Twelve thin wires from a row of current transformers have to be tied up behind them, clear of bare 400 V bars, and a bracket must carry them; 40 are needed a year. It is screwed to the rear flange of a shelf, which has M6 threads 540 mm apart. With the flange's face and the middle between these threads as datum, the wires run 175 mm behind the flange and 48 mm below the threads, and turn forward at the left end. Bars and transformers fill the space from -215 to +223 mm across and up to 123 mm behind the flange. The cabinet's back is 290 mm behind the flange. A fitter tightening ties may pull with 50 N.

The bracket has to reach round the transformers and not between them. I cut a frame from 4 mm S355MC with a laser: two arms and a rear bar, all 20 mm wide, with the middle open. One bend line turns up two legs for the screws. It is powder-coated.

The opening is 520 mm wide and reaches 165 mm back, so the steel stays at least 37 mm from the transformers and bars at the sides, and 42 mm behind them.

Cable ties go round the 20 mm strips, so there are no slots to cut and no edges in the way. The left arm carries the wires forward to the shelf.

A pull of 50 N at one corner loads mostly one arm, with 50 x 173 mm = 8.7 N m. The weakest place is beside the 6.6 mm screw hole, where 13.4 x 4 mm of steel sees 242 MPa. S235 yields at 235, so a hard pull there could bend the arm slightly. That is why I chose S355MC: it yields at 355, 1.47 times what the pull brings, and takes the same 5 mm bend.

CAD program (build123d, mm):

```python
"""CT bracket. Carries the loom behind the current transformers; y = 0 is the shelf's rear flange, z = 0 the top of the bracket's level part, 56 below the shelf's threads."""

from itertools import pairwise
from build123d import *

CUT = Mode.SUBTRACT
X, Y, Z = Vector(1, 0, 0), Vector(0, 1, 0), Vector(0, 0, 1)
CLEAR = {4: 4.5, 6: 6.6, 8: 9, 10: 11, 12: 13.5, 16: 17.5}
SHEET = 2
BEND = {1.2: 1.5, 2: 2.5, 3: 4, 4: 5}  # inside radius by thickness
SHELF_Z = 1400
SHELF_Y = (35, 400)
CT_BRACKET_W, CT_BRACKET_T, CT_BRACKET_X, CT_BRACKET_Y, CT_BRACKET_Z, CT_BRACKET_SCREW = 20, 4, (60, 600), 575, 1322, SHELF_Z - 22


def block(xs, ys, zs, mode=Mode.ADD):
    """A box between the given faces."""
    with Locations(tuple(sum(span) / 2 for span in (xs, ys, zs))):
        Box(*(abs(b - a) for a, b in (xs, ys, zs)), mode=mode)


def about(size, middle=0):
    """The two faces of a size about its middle."""
    return middle - size / 2, middle + size / 2


def pins(d, axis, points, span, mode=Mode.ADD):
    """Cylinders along X, Y or Z over span; points are the other two coordinates, in x, y, z order."""
    k = [X, Y, Z].index(axis)
    with Locations(*[Plane((*p[:k], sum(span) / 2, *p[k:]), z_dir=axis).location for p in points]):
        Cylinder(d / 2, abs(span[1] - span[0]), mode=mode)


def holes(d, axis, points, span=(-3000, 3000)):
    pins(d, axis, points, span, CUT)


def strip(plane, points, t=SHEET, r=None):
    """The section of bent sheet: points run along one face, the metal lies to their left, r is the inside radius, or one for each bend."""
    radii = r if isinstance(r, list) else [r or BEND[t]] * len(points)
    near = [Vector(*p) for p in points]
    ways = [(b - a).normalized() for a, b in pairwise(near)]
    lefts = [Vector(-way.Y, way.X) for way in ways]
    far = [p + (a + b) * (t / (1 + a.dot(b))) for p, a, b in zip(near, lefts[:1] + lefts, lefts + lefts[-1:])]
    with BuildSketch(plane) as sketch:
        Polygon(*[(p.X, p.Y) for p in near + far[::-1]], align=None)
        for k, (a, b) in enumerate(pairwise(ways), 1):
            inner, outer = (far[k], near[k]) if a.cross(b).Z > 0 else (near[k], far[k])
            fillet(sketch.vertices().sort_by_distance(inner)[0], radii[k - 1])
            fillet(sketch.vertices().sort_by_distance(outer)[0], radii[k - 1] + t)
    return sketch.sketch


w, t, span = CT_BRACKET_W, CT_BRACKET_T, CT_BRACKET_X[1] - CT_BRACKET_X[0]  # of S355MC: S235 could yield beside a screw hole
reach, screw = CT_BRACKET_Y - SHELF_Y[1], CT_BRACKET_SCREW - CT_BRACKET_Z
with BuildPart() as part:
    extrude(strip(Plane.YZ, [(0, screw + w / 2), (0, -t), (reach + w / 2, -t)], t), (span + w) / 2, both=True)
    block(about(span - w), (0, reach - w / 2), (-t, screw + w), CUT)
    holes(CLEAR[6], Y, [(x, screw) for x in about(span)])

result = part.part
```
